Ten contact fingers in each breaker pole hinge on one 10 mm pin. The middle two make first and break last, so they take the arc. Each of these is a pair of identical blades, side by side in a 4 mm space. Design the blade. Sizes run from the pin's axis, finger upright.

- The contact pad, 10 mm high, sits on the rear edge, 8 mm behind the axis and 56 mm up.
- A braid's solid end, 9 mm high, enters from the front, 64 mm down, to 1 mm short of the axis line.
- A 6 mm spring presses the front edge with 70 to 95 N, 8 mm ahead and 14 or 22 mm up. A stop pin meets that edge 34 mm down.
- The carrier's face is 14 mm ahead, up to 49 mm high. The finger swings 7° toward it.

A finger carries 125 A continuously, and for milliseconds its share of 50 kA. The arc must leave upward. Make 240,000 a year.

Current sets the material and the width. The blade is stamped from 2 mm copper and silver-plated, 16 mm wide over most of its length. At the pin it swells to 22 mm, which leaves (21.9 − 10.1) × 2 = 23.6 mm² beside the hole. Half of 125 A is then 2.6 A/mm²; without the swelling it would be 5.3.

A notch 9 mm high and 7 mm deep takes the braid's end, so both blades can be welded to it.

Above the pad the blade runs on for 12 mm and narrows to a rounded tip. This gives the arc an edge to climb, away from the pad.

The front edge slopes back from 28 mm above the pin. At 49 mm up, a 7° swing uses 49 × sin 7° = 6 mm, the whole gap to the carrier. The slope adds 2 mm there.

One weakness is the long lever to the pad: the lower spring gives only 70 × 14 / 56 = 17.5 N there.

The model, in build123d:

```python
"""Arcing blade, upright: x points to the rear and y up. The origin lies 48 mm below the pin's axis, which stands at (0, 48)."""

import math
from build123d import *

CUT = Mode.SUBTRACT
SIDES = (-1, 1)
O = (0, 0)


def rel(point, origin):
    return point[0] - origin[0], point[1] - origin[1]


UPPER_Z = 220
SPLIT_Y = 215
CARRIER = (SPLIT_Y, 138)
FINGER_PIVOT = (0, 48)
FINGER_PIN_D = 10
FINGER_EYE = 11
BLADE_T = 2
FINGER_HALF = 8
FINGER_ENDS = (-24, 121)
ARCING_UP = 22
BRAID_END_T = 9
BRAID_END_L = 8
BRAID_V = -16


def face_of(edges):
    face = Face(Wire(edges))
    return Sketch([face if face.normal_at().Z > 0 else -face])


def outline(*corners):
    """A closed outline through corners (u, v) or (u, v, radius)."""
    ends = []
    for k, corner in enumerate(corners):
        before, here, after = (Vector(*corners[(k + i) % len(corners)][:2]) for i in (-1, 0, 1))
        if len(corner) < 3 or not corner[2]:
            ends.append((here, None, here))
            continue
        a, b = (before - here).normalized(), (after - here).normalized()
        half = math.radians(a.get_angle(b)) / 2
        run = corner[2] / math.tan(half)
        ends.append((here + a * run, here + (a + b).normalized() * corner[2] * (1 / math.sin(half) - 1), here + b * run))
    edges = []
    for (start, middle, end), (following, _, _) in zip(ends, ends[1:] + ends[:1]):
        if middle is not None:
            edges.append(Edge.make_three_point_arc(start, middle, end))
        if (following - end).length > 1e-6:
            edges.append(Edge.make_line(end, following))
    return face_of(edges)


def discs(diameter, *centres):
    return Sketch([Face(Wire.make_circle(diameter / 2, Plane((*c[:2], 0)))) for c in centres])


def holes(diameter, *centres):
    add(discs(diameter, *centres), mode=CUT)


CONTACT_V = UPPER_Z - CARRIER[1]


def blade_tail():
    """The corners from the pivot's eye down, with the notch that the braid is welded into."""
    half, floor, (low, high), v = FINGER_HALF, BRAID_END_L - FINGER_HALF - 1, [BRAID_V + s * BRAID_END_T / 2 for s in SIDES], FINGER_PIVOT[1]
    front, rear = [((s * half, v - s * 10, 4), (s * (FINGER_EYE + 0.5), v, 9), (s * half, v + s * 10, 4)) for s in SIDES]
    return *front, (-half, high), (floor, high), (floor, low), (-half, low), (-half, FINGER_ENDS[0], 1), (half, FINGER_ENDS[0], 6), *rear


def flat_piece(thickness, section, *bores, origin=O):
    """A blanked piece with bores (diameter, centre, ...), shifted so that the point origin comes to (0, 0)."""
    with BuildPart() as piece:
        with BuildSketch():
            with Locations(rel(O, origin)):
                add(section)
                for diameter, *centres in bores:
                    holes(diameter, *centres)
        extrude(amount=thickness)
    return piece.part


half, tip = FINGER_HALF, FINGER_ENDS[1]

result = flat_piece(BLADE_T, outline(*blade_tail(), (half, CONTACT_V + ARCING_UP + 7, 4), (2, tip, 2), (-3.5, tip, 2), (-half, 76, 6)), (FINGER_PIN_D + 0.1, FINGER_PIVOT))
```
